A 3-inch discharge hose is pushed over the plain end of a stainless pipe, 76.1 mm outside, and held by a clamp. Slurry at up to 3 bar tries to blow it off with about 1.4 kN. This part goes round the pipe, 2 mm from its end, and gives the clamped hose something to hold against; the hose must still slide over it by hand and not be cut. It is welded on and lives in silty water. One is needed per machine, 50 a year.

The clamp's friction alone depends on how wet and dirty the rubber is, so the hose needs a step to catch on. A plain ring gives it without a bead-rolling tool, which 50 pipes a year don't justify.

The ring is turned from 304 tube, so it welds to the pipe and doesn't rust. Such pipe is sold to about ±0.4 mm, and a bore of 76.3 mm, which clears a pipe of exactly 76.1 mm, won't go over one at 76.5 mm. So the bore is 76.7 mm: 0.1 mm clear all round on the widest pipe, and 0.5 mm on the narrowest, 75.7 mm, on which the ring is centred and tacked before the weld closes the gap. At 80 mm outside it stands 1.95 mm proud of the pipe: enough to stop a clamped hose, yet low enough for the rubber to stretch over. The ring itself is 1.65 mm thick, and the full 1.4 kN on its end is 1,400 / (π × 78.35 × 1.65) = 3.4 MPa.

It is 6 mm wide. On the side of the pipe's end, a 0.6 mm chamfer wouldn't let the hose ride up: below it a step 1.35 mm high would be left, which catches the hose's edge. So the first 3 mm are a cone, from 78 to 80 mm. That leaves 0.95 mm below it, so the ring is welded all round on this side, and the weld is ground to a smooth slope over the 2 mm from the pipe's end up to the cone. The other side stays free of weld, since its step holds the hose. There a 0.6 mm chamfer outside spares the hose's lining, and one of 0.3 mm in the bore leads the ring onto the pipe. The model is the ring as turned, before it is welded.

The model, in CadQuery:

```python
"""Hose bead. Keeps the clamped discharge hose on at 3 bar."""

import cadquery as cq

PIPE_D = 76.1
BEAD = (80, 6)
BEAD_BORE = PIPE_D + 0.6  # goes over a pipe that is 0.4 too wide
BEAD_NOSE = (78, 3)  # the small end of the cone that the hose rides up, and its length; a weld ground to a slope leads up to it

HOSE_BEAD = [
    (BEAD_BORE / 2, 0),
    (BEAD_NOSE[0] / 2, 0),
    (BEAD[0] / 2, BEAD_NOSE[1]),
    (BEAD[0] / 2, BEAD[1] - 0.6),
    (BEAD[0] / 2 - 0.6, BEAD[1]),
    (BEAD_BORE / 2 + 0.3, BEAD[1]),
    (BEAD_BORE / 2, BEAD[1] - 0.3),
]

result = cq.Workplane("XZ").polyline(HOSE_BEAD).close().revolve(360, (0, 0, 0), (0, 1, 0))
```
